The owner of a robotic mower sets the cutting height with this knob: nine settings over 300°, 5 mm of height each, to be read at a mark on the hood beside it. Turning takes about 0.3 N m; assume 2 N m from a strong hand at either end of the turn.

Heights are from the top of a fixed collar round the axis, 22.5 mm outside and 18.2 mm inside. Through it comes the 15 mm shaft to be turned, up to 16 mm. Its socket, 10.4 mm round with two flats 8.4 mm apart, goes down to 4 mm, and has a 4.5 mm hole in its floor that a driver reaches from below. A fixed post, 9 mm thick, stands 36.5 mm from the axis and ends at 10.5 mm; a rib beside it ends at 4 mm. The mark lies straight across the axis from the post. At the highest cut the socket's flats are parallel to the line from post to mark; from there the shaft turns 300° anticlockwise, seen from above, to the lowest. The hood's round opening is 98 mm wide and may shift 5 mm any way. Sun and rain; 30,000 a year.

I mould knob and dial as one hollow ASA piece with 2 mm walls. The dial is 88 mm across, so the hood only just reaches it at its full shift. The grip is 70 mm wide, with three deep scoops that leave a 17 mm radius for the fingers to push on.

A stem, 10.3 mm with one flat 4.15 mm from the axis, fills the socket and takes a 4.2 mm screw from below, so no screw shows. A ring round the stem rests on the collar and carries a hand's push.

Two flats would also let the knob go on half a turn wrong; the post would then stop it 120° from the highest cut, not 300°. So the stem has only the left one, seen from the post toward the mark at the highest cut. It lets the knob go on one way only, and carries the 0.3 N m at about 8 MPa. The socket must match, or this stem doesn't go in: I ask the shaft's designer to keep the left flat, 4.2 mm from the axis, and to cut the right one back by 1 mm, to the 10.4 mm round.

The post serves as the stop. Under the dial runs a curved wall, 1.6 mm thick, over 45.5° of the circle. The post takes 7.2° at each end of it, which leaves 300° of turn. Wall and post overlap by 4 mm in height; 2 N m at 36.5 mm is 55 N, or about 9 MPa on the wall's end.

Nine ticks sunk 0.4 mm into the dial mark the settings, 37.5° apart. They are all alike, so with ticks alone the owner would have to count them to know the setting: figures 4 mm high and sunk as deep stand beside them, from 1 at the lowest cut to 9 at the highest. Their tops point to the axis, so the one at the mark is upright for an owner on that side, where the grip doesn't hide it. Their strokes are 0.8 mm wide; the 1 has a foot, so that it isn't taken for a tick.

The model, in build123d:

```python
"""Height knob, at the highest cut. z is counted from the ground, so the collar's top is at COLLAR_Z; the post stands toward +x."""

import math
from build123d import *

def polar(radius, degrees, centre=(0, 0)):
    return (centre[0] + radius * math.cos(math.radians(degrees)), centre[1] + radius * math.sin(math.radians(degrees)))


def oblong(x0, x1, y0, y1, radius=0):
    return [(x0, y0, radius), (x1, y0, radius), (x1, y1, radius), (x0, y1, radius)]


DRAFT = 1.5
THIN_ROUND = 1.2
ROOT = 0.7
KNOB_D = 70
KNOB_TOP = 274
DIAL_D = 88
DIAL_Z = 247
DIAL_EDGE = 238
KNOB_SCOOP, KNOB_SCOOP_R, KNOB_WAIST, KNOB_SCOOP_Z = 245, 27, 17, 251  # bearing of the first scoop, its radius, the knob's radius in it, its floor
KNOB_DISH = (24, 0.4)
COLLAR_Z = 232
KNOB_TURN = 300
SETTINGS = 9
FIGURE_CELL, FIGURE_SIDE = 0.8, 1.6  # each figure fills 3 x 5 cells, and starts so far to the right of its tick's middle
# Strokes of the figures, in cells: from and to, rightward, then upward
TOP, MIDDLE, BOTTOM, LEFT, RIGHT = (0, 3, 4, 5), (0, 3, 2, 3), (0, 3, 0, 1), (0, 1, 0, 5), (2, 3, 0, 5)
UPPER_LEFT, LOWER_LEFT, UPPER_RIGHT, LOWER_RIGHT = (0, 1, 2, 5), (0, 1, 0, 3), (2, 3, 2, 5), (2, 3, 0, 3)
FIGURES = [[(1, 2, 0, 5), (0, 2, 3, 4), BOTTOM],
           [TOP, UPPER_RIGHT, MIDDLE, LOWER_LEFT, BOTTOM],
           [TOP, MIDDLE, BOTTOM, RIGHT],
           [UPPER_LEFT, MIDDLE, RIGHT],
           [TOP, UPPER_LEFT, MIDDLE, LOWER_RIGHT, BOTTOM],
           [TOP, LEFT, MIDDLE, LOWER_RIGHT, BOTTOM],
           [TOP, RIGHT],
           [TOP, MIDDLE, BOTTOM, LEFT, RIGHT],
           [TOP, UPPER_LEFT, MIDDLE, RIGHT, BOTTOM]]
CAM_SOCKET = (236, 248)
STEM_D = 10.4
STEM_FLAT = 4.2  # from the axis to the socket's one flat
KNOB_POST_R = 36.5
KNOB_POST_D = 9
BIG = 4.2
CUT = Mode.SUBTRACT
INSIDE, OUTSIDE = -1, 1


def lean(height, degrees=DRAFT):
    return abs(height) * math.tan(math.radians(degrees))


def box(x0, x1, y0, y1, z0, z1):
    return Solid.make_box(x1 - x0, y1 - y0, z1 - z0, Plane((x0, y0, z0)))


def turned(profile, at=(0, 0)):
    """A profile of (radius, z), or (radius, z, corner radius), turned about the upright through at."""
    section = Plane.XZ * outline(profile) if any(len(corner) > 2 for corner in profile) else Wire.make_polygon([(r, 0, z) for r, z in profile])
    return Solid.revolve(Face(section), 360, Axis.Z).moved(Location((*at[:2], 0)))


def peg(at, d, z0, z1, draft=0.0):
    """A round body, d across at z0, that widens by the draft toward z1."""
    return turned([(0, z0), (d / 2, z0), (d / 2 + math.copysign(lean(z1 - z0, draft), draft), z1), (0, z1)], at)


def cored(at, screw, z0, z1):
    """The cored hole for a thread-forming screw, from its mouth at z0."""
    way, r = math.copysign(1, z1 - z0), 0.4 * screw
    return turned([(0, z0 - way), (r + 0.4, z0 - way), (r + 0.4, z0), (r + 0.05, z0 + 0.6 * way), (r + 0.05 - lean(z1 - z0, 0.6), z1), (0, z1)], at)


def outline(corners, z=0.0, grow=0.0):
    """A closed wire through corners (x, y, radius), listed anticlockwise, grown outward on all sides."""
    spots, edges, ends = [Vector(c[0], c[1], z) for c in corners], [], []
    for k, c in enumerate(corners):
        before, after = (spots[k] - spots[k - 1]).normalized(), (spots[(k + 1) % len(spots)] - spots[k]).normalized()
        turn = math.atan2(before.cross(after).Z, before.dot(after))
        out = (before + after).cross(Vector(0, 0, 1)).normalized()
        spot = spots[k] + out * (grow / math.cos(turn / 2))
        radius = max(c[2] + math.copysign(1, turn) * grow, 0.3) if len(c) > 2 and c[2] else 0
        reach = radius * math.tan(abs(turn) / 2)
        ends.append((spot - before * reach, spot - out * math.copysign(radius * (1 / math.cos(turn / 2) - 1), turn), spot + after * reach, radius))
    for k, (start, middle, end, radius) in enumerate(ends):
        edges.append(Edge.make_line(ends[k - 1][2], start))
        if radius:
            edges.append(Edge.make_three_point_arc(start, middle, end))
    return Wire(edges)


def stack(corners, *levels):
    """A drafted body on one outline, through levels (z, grow)."""
    return Solid.make_loft([outline(corners, z, grow) for z, grow in levels], ruled=True)


def prism(corners, z0, z1, draft=0.0, grow=0.0):
    """The outline at z0 carried to z1, widening by the draft."""
    if not draft:
        return Solid.extrude(Face(outline(corners, z0, grow)), (0, 0, z1 - z0))
    return stack(corners, (z0, grow), (z1, grow + math.copysign(lean(z1 - z0, draft), draft)))


def flatted(d, flat, z0, z1):
    """A round with one flat, which lies toward -y at flat from the axis, drafted so that it widens toward z1."""
    return peg((0, 0), d, z0, z1, 0.7) & prism(oblong(-d, d, -flat, d), z0, z1, 0.7)


def creases(shape, way, least=25):
    """The edges at which the skin of shape folds by more than least degrees: way is INSIDE or OUTSIDE."""
    beside, found = {}, ShapeList()
    for face in shape.faces():
        for edge in face.edges():
            beside.setdefault(edge, []).append((face, edge))
    for pair in beside.values():
        if len(pair) == 2:
            (one, edge), (two, _) = pair
            a, b = one.normal_at(edge @ 0.5), two.normal_at(edge @ 0.5)
            if a.get_angle(b) > least and way * a.cross(b).dot(edge % 0.5) > 0:
                found.append(edge)
    return found


r, dial = KNOB_D / 2, DIAL_D / 2
body = lambda w: turned([(0, DIAL_EDGE - w), (dial - w, DIAL_EDGE - w), (dial - 0.3 - w, DIAL_Z - 1.5 - 0.6 * w, w / 2), (dial - 2 - 0.6 * w, DIAL_Z - w, w / 2), (r + 1 - 0.6 * w, DIAL_Z - w, 1 + w / 4),
                         (r - 0.5 - w, DIAL_Z + 2 - 0.6 * w, w), (r - 4 - w, KNOB_TOP - 9 - 0.3 * w, 2 * w), (r - 11 - 0.4 * w, KNOB_TOP - 1.5 - w, 2 * w), (r - 20, KNOB_TOP - w, 2 * w), (0, KNOB_TOP - w)])
scoop = lambda w: turned([(0, KNOB_SCOOP_Z - 3 - w), (KNOB_SCOOP_R - 9 + 0.3 * w, KNOB_SCOOP_Z - w, 2 * w), (KNOB_SCOOP_R - 3 + w, KNOB_SCOOP_Z + 3 - 0.6 * w, THIN_ROUND + w),
                          (KNOB_SCOOP_R + w, KNOB_TOP + 2), (0, KNOB_TOP + 2)])
post = math.degrees(math.asin((KNOB_POST_D / 2 + 0.1) / KNOB_POST_R))
with BuildPart() as room:
    add(body(2))
    with PolarLocations(KNOB_WAIST + KNOB_SCOOP_R, 3, KNOB_SCOOP):
        add(scoop(2) & box(-60, 60, -60, 60, DIAL_Z - 1, 300), mode=CUT)
    fillet(creases(room.part, OUTSIDE).filter_by_position(Axis.Z, DIAL_Z, KNOB_TOP), 1)
with BuildPart() as knob:
    add(body(0))
    with PolarLocations(KNOB_WAIST + KNOB_SCOOP_R, 3, KNOB_SCOOP):
        add(scoop(0), mode=CUT)
    add(room.part, mode=CUT)
    top = KNOB_TOP - 1.5
    add(turned([(8.5, COLLAR_Z), (10.1, COLLAR_Z), (10.7, top), (7.9, top)]))  # bears on the housing's collar
    add([flatted(STEM_D - 0.1, STEM_FLAT - 0.05, CAM_SOCKET[0], CAM_SOCKET[1] + 1), peg((0, 0), STEM_D + 0.4, CAM_SOCKET[1] + 1, top, 0.7)])
    fillet(creases(knob.part, INSIDE).filter_by_position(Axis.Z, top - 1, top), ROOT)
    stop = turned([(KNOB_POST_R - 0.8, DIAL_EDGE + 0.5), (KNOB_POST_R + 0.8, DIAL_EDGE + 0.5), (KNOB_POST_R + 0.9, DIAL_Z - 1), (KNOB_POST_R - 0.9, DIAL_Z - 1)])
    add(stop & prism([polar(8, (360 - KNOB_TURN) / 2), *[polar(far, a) for a, far in ((post, 30), (post, 60), (360 - KNOB_TURN - post, 60), (360 - KNOB_TURN - post, 30))]], DIAL_EDGE, DIAL_Z, 0.8))
    add([cored((0, 0), BIG, CAM_SOCKET[0], KNOB_TOP - 2.4), peg((0, 0), KNOB_DISH[0], KNOB_TOP - KNOB_DISH[1], KNOB_TOP + 1, 30)], mode=CUT)
    with BuildSketch(Plane.XY.offset(DIAL_Z)):  # a tick for each 5 mm of cutting height
        with PolarLocations(dial - 5, SETTINGS, 180, -KNOB_TURN, endpoint=True):
            Rectangle(4.6, 1.2)
    extrude(amount=-0.4, mode=CUT)
    foot, cell = dial - 3, FIGURE_CELL
    add([box(foot - cell * v1, foot - cell * v0, FIGURE_SIDE + cell * u0, FIGURE_SIDE + cell * u1, DIAL_Z - 0.4, DIAL_Z + 1).rotate(Axis.Z, 180 - KNOB_TURN + k * KNOB_TURN / (SETTINGS - 1))
         for k, figure in enumerate(FIGURES) for u0, u1, v0, v1 in figure], mode=CUT)  # 1 to 9, from the lowest cut to the highest

result = knob.part
```
